Under the nose of a 3.35 kg floor robot, a swivelling fork has to carry the front roller through dust and hair and over 12 mm door sills, with up to 33 N on it when the nose lands. Heights are from the floor and distances from the swivel axis, in mm: the roller is 20 across and 14.2 wide, on a 3 × 20 steel pin 6 behind the axis and 10 up; the chassis has a recess 40 across up to height 28, then a socket 9.7 across that ends in a thrust face at 32, and above it a plain hole for a 5 mm steel stem. Two fixed runners under the robot, 24 to either side of the axis, slope down from height 9 at 28 ahead of it to 3.5 at 17 ahead, and stay at 3.5 until 1 behind it. Just ahead of them the robot's fixed chin slopes from height 15.5 down to 9. The stem has a head 8 across and 1.6 thick, enters from below and turns with the fork; 60,000 forks are needed a year.

The fork's neck turns against the chassis, so I choose acetal, which slides well without grease, and mould it.

A sill of 12 mm is higher than the roller's centre, so the roller would jam against it. The two cheeks therefore reach down to 3.5 mm above the floor, and their front edges slope from there up to 12.5 mm. On their own they lift the nose by only 4.5 mm: the roller stands out past the slopes and meets the sill's edge 7.5 mm up. The robot's chin and runners come first: the chin lifts the nose by 12 − 9 = 3 mm and the runners bring that to 12 − 3.5 = 8.5 mm, so the roller meets the edge only 3.5 mm up, 6.5 mm below its centre, and can roll up it. The cheeks' slopes help where an edge misses the runners.

A dome, 38 mm across, fills the recess with about 1 mm to spare all round and keeps most hair away from the stem. Its neck, 9 mm across, runs up to the thrust face. The stem is pressed into a bore of 4.94 mm, 8 mm long, and its head lies under the dome's roof, 2.4 mm above the roller.

The cheeks are 2.4 mm thick at their tips and stand about 0.4 mm off the roller. At 33 N the pin presses on them with 33/(2 × 3 × 2.4) = 2.3 MPa. One side core makes both pin holes.

The model, in FreeCAD:

```python
"""Caster fork."""

import math

import FreeCAD as App
import Part
from FreeCAD import Vector

DEEP_DRAFT = 0.6
SIDES = (1, -1)  # left, right
CASTER_TRAIL = 6
CASTER_ROLLER_D = 20
CASTER_NECK = 32


def outline(*corners):
    """A polygon through (x, z), or (x, z, radius) for a rounded corner."""
    points = [Vector(c[0], 0, c[1]) for c in corners]
    bends = []
    for i, c in enumerate(corners):
        p = points[i]
        if len(c) < 3:
            bends.append((p,))
            continue
        r = c[2]
        u = (points[i - 1] - p).normalize()
        v = (points[(i + 1) % len(points)] - p).normalize()
        half = u.getAngle(v) / 2
        start = p + u * (r / math.tan(half))
        end = p + v * (r / math.tan(half))
        middle = p + (u + v).normalize() * (r / math.sin(half) - r)
        bends.append((start, middle, end))
    edges = []
    for i, bend in enumerate(bends):
        edges.append(Part.LineSegment(bends[i - 1][-1], bend[0]).toShape())
        if len(bend) == 3:
            edges.append(Part.Arc(*bend).toShape())
    return Part.Face(Part.Wire(edges))


def rect(x0, x1, y0, y1, z):
    return Part.makePolygon([Vector(x0, y0, z), Vector(x1, y0, z), Vector(x1, y1, z), Vector(x0, y1, z), Vector(x0, y0, z)])


def turned(*profile):
    """The profile of (radius, z) or (radius, z, corner radius), revolved about z."""
    return outline(*profile).revolve(Vector(0, 0, 0), Vector(0, 0, 1), 360)


def along_x(corners, x0, x1):
    """A polygon in y and z, extruded along x."""
    points = [Vector(x0, y, z) for y, z in corners]
    return Part.Face(Part.makePolygon(points + points[:1])).extrude(Vector(x1 - x0, 0, 0))


def seat(d, mouth, floor):
    """A straight bore with a lead-in."""
    step = 0.3 if floor > mouth else -0.3
    return turned((0, mouth), (d / 2 + 0.3, mouth), (d / 2, mouth + step), (d / 2, floor), (0, floor))


def rib(x0, x1, y0, y1, root, tip, draft=DEEP_DRAFT):
    """A rib that has this outline at its tip."""
    x0, x1 = sorted((x0, x1))
    grow = abs(root - tip) * math.tan(math.radians(draft))
    return Part.makeLoft([rect(x0, x1, y0, y1, tip), rect(x0 - grow, x1 + grow, y0 - grow, y1 + grow, root)], True, True)


def caster_fork_cores():
    return [Part.makeCylinder(2.97 / 2, 38, Vector(-13, CASTER_TRAIL, CASTER_ROLLER_D / 2), Vector(1, 0, 0))]


def make_caster_fork(cored=True):
    p = turned((0, 12.5), (19, 12.5), (18.7, 26, 3), (4.5, 26), (4.4, CASTER_NECK), (0, CASTER_NECK))
    p = p.cut(turned((0, 12.5), (17.3, 12.5), (17.05, 24, 1.5), (0, 24)))
    cheek = along_x([(-12.2, 25), (-12, 12.5), (3, 3.5), (9, 3.5), (12, 12.5), (12.2, 25)], -12, 12)  # its ramp helps at an edge that misses the robot's runners
    p = p.multiFuse([cheek.common(rib(s * 7.6, s * 10, -20, 20, 25, 3.5)) for s in SIDES]).removeSplitter()
    p = p.cut(seat(STEM_D - 0.06, STEM_Z, CASTER_NECK))
    if cored:
        p = p.cut(caster_fork_cores())
    return p.removeSplitter()


STEM_D = 5
STEM_Z = 24

result = make_caster_fork()
Part.show(result)
```
